A glass jar lid can't be drilled, so one part must grip its edge and give it both a hinge and a catch. Datum: the lid's axis and the underside of its flange, lid shut.

- Lid groove: floor 88.5 mm diameter, from 5.0 to 8.5 mm up, above a flange of 96.5 mm and below a bead of 93 mm.
- Hinge: two level hooks of 2.5 mm wire on the jar, their outer bends 60 mm behind, 17.2 mm down and 10.5 mm either side. Other hinge parts fill the space out to 53.3 mm.
- Catch: a clamp bar of 2.5 mm wire, 26 mm wide inside, drops over it, seats 55.5 mm in front and must not slip off. It pulls down with 100 N, 215 N at the peak.
- The hinge should press the back of the lid down with about 60 N, yet store no more than 80 mJ, or the released lid flies open.
- Boiling water, vinegar, dishwashers.
- Volume: 500,000 a year.

Grip, hinge and catch all come from one length of 2.5 mm hard-drawn 304 wire, bent on a CNC former. The hoop's inside matches the 88.5 mm groove, and it is sprung over the lid's edge. Formed to that size, it would only touch the groove's floor, not grip it, so the former bends each half of the hoop 6 degrees further than it sits. Free, the hoop is then about 85 mm inside, 3.5 mm under the groove, and springs onto the lid. The program draws it in place on the lid, and gives the 6 degrees for the former.

In front, the wire runs out 10.75 mm either side of the middle, inside the 26 mm bar, and ends in a bow turned up by 50 degrees that keeps the bar on. The bar bears about 9 mm beyond the flange's support, so the peak gives 107.5 x 9 / 1.53 = 630 MPa. This wire springs back from about 965.

At the back, two cranked legs with their knees 57.5 mm out clear the hinge parts and end in hooks 3.0 mm inside, pinched nearly shut once hung. The legs are formed 2.6 mm short, and 2 mm outward because they swing in under load. I estimate 60 N from that, still to be tested, which stores 60 x 2.6 / 2 = 78 mJ.

The part in FreeCAD (millimetres):

```python
"""Lid wire, drawn as it sits on the lid, unlatched, with its hooks pinched.

The origin is on the lid's axis in the middle of the hoop's wire, 6.15 above the flange's underside. The hinge is at +x.
"""

import FreeCAD as App
import Part
from FreeCAD import Vector
from math import asin, atan2, cos, degrees, radians, sin, tan

JAR_H = 206
NECK_Z = JAR_H - 15  # middle of the neck wire
GROOVE_D = 88.5
GROOVE_Z = 5
GASKET_T = 2.5
SQUEEZE = 0.35
WIRE = 2.5
BEND_R = 2.75
PLAY = BEND_R - WIRE  # all round a wire in the middle of an eye
LID_HOOP_D = GROOVE_D + WIRE
HINGE_X, HOOK_Y = 60, 10.5
NOSE_X = -58.5
NOSE_Y = 10.75
NOSE_RISE = 50
KNEE_X, LEG_DROP, LEG_TAIL = 57.5, 9, 6.5
HINGE_GIVE = Vector(2, 0, 2.6)
TAIL_PINCH = 14  # degrees; the pinched hook's mouth is about half a wire wide
SHUT_Z = JAR_H + GASKET_T - SQUEEZE  # the flange's underside on the latched jar
LID_WIRE_Z = GROOVE_Z + WIRE / 2 - 0.1  # the hoop lies on the groove's sloping flank


def way(angle):
    """Unit vector in the XZ plane, so many degrees from straight down toward +x."""
    return Vector(sin(radians(angle)), 0, -cos(radians(angle)))


HINGE = Vector(HINGE_X, 0, NECK_Z)  # through the tips of the neck wire's hooks
LID_HINGE = HINGE + HINGE_GIVE - Vector(0, 0, SHUT_Z)  # the same axis, from the middle of the flange's underside


def other_side(point):
    return Vector(point.x, -point.y, point.z)


def ahead(point, heading, x):
    """Where the wire reaches x if it runs straight on from a point."""
    return point + heading * ((x - point.x) / heading.x)


def bend(start, heading, to):
    """Where a bend from one heading to another ends."""
    to = Vector(to).normalize()
    reach = BEND_R * tan(heading.getAngle(to) / 2)
    return start + (heading + to) * reach


def half_hoop(diameter, front_y, back_y):
    """Gives the ends of half a hoop, each with its outward heading, for bends at front_y and back_y."""
    radius = diameter / 2
    front, back = (asin((y + BEND_R) / (radius + BEND_R)) for y in (front_y, back_y))
    return (
        (Vector(-radius * cos(front), radius * sin(front), 0), Vector(-sin(front), -cos(front), 0)),
        (Vector(radius * cos(back), radius * sin(back), 0), Vector(sin(back), -cos(back), 0)),
    )


def tangent_arc(start, heading, end):
    """Arc that leaves start along a heading and runs to end."""
    chord = end - start
    length = chord.Length
    middle = start + (heading * length + chord) * (length / (2 * (length + heading.dot(chord))))
    return Part.Arc(start, middle, end).toShape()


def lid_wire_line():
    (hoop_front, front_way), (hoop_back, back_way) = half_hoop(LID_HOOP_D, NOSE_Y, HOOK_Y)

    # cranked leg and its hook
    leg_way = way(90 - LEG_DROP)
    leg = bend(hoop_back, back_way, leg_way)
    knee = ahead(leg, leg_way, KNEE_X)
    centre = LID_HINGE + Vector(0, knee.y, PLAY - LID_WIRE_Z)
    lean = degrees(atan2(centre.x - knee.x, knee.z - centre.z) + asin(BEND_R / (centre - knee).Length))
    knee_reach = BEND_R * tan(leg_way.getAngle(way(lean)) / 2)
    hook_start = centre + way(lean + 90) * BEND_R
    hook_end = centre + way(lean - 90 - TAIL_PINCH) * BEND_R
    tail = hook_end + way(lean - 180 - TAIL_PINCH) * LEG_TAIL

    # catch nose with its upturned bow
    side = bend(hoop_front, front_way, way(-90))
    side_end = ahead(side, way(-90), NOSE_X + BEND_R)
    bow = bend(side_end, way(-90), way(-90 - NOSE_RISE) - Vector(0, 1.1, 0))

    # pairs are straight pieces; tangent arcs join everything else
    half = [
        [tail, hook_end],
        [hook_start, knee + way(lean) * knee_reach],
        [knee - leg_way * knee_reach, leg],
        [hoop_back],
        [hoop_front],
        [side, side_end],
        [bow],
    ]
    mirrored = [[other_side(point) for point in reversed(piece)] for piece in reversed(half)]

    edges = []
    for piece in half + mirrored:
        if edges:
            last = edges[-1]
            end = last.LastParameter
            edges.append(tangent_arc(last.valueAt(end), last.tangentAt(end), piece[0]))
        if len(piece) == 2:
            edges.append(Part.LineSegment(*piece).toShape())
    return Part.Wire(edges)


path = lid_wire_line()

first = path.Edges[0]
start = first.FirstParameter
profile = Part.Wire([Part.makeCircle(WIRE / 2, first.valueAt(start), first.tangentAt(start))])

result = path.makePipeShell([profile], True, False)
Part.show(result)
```
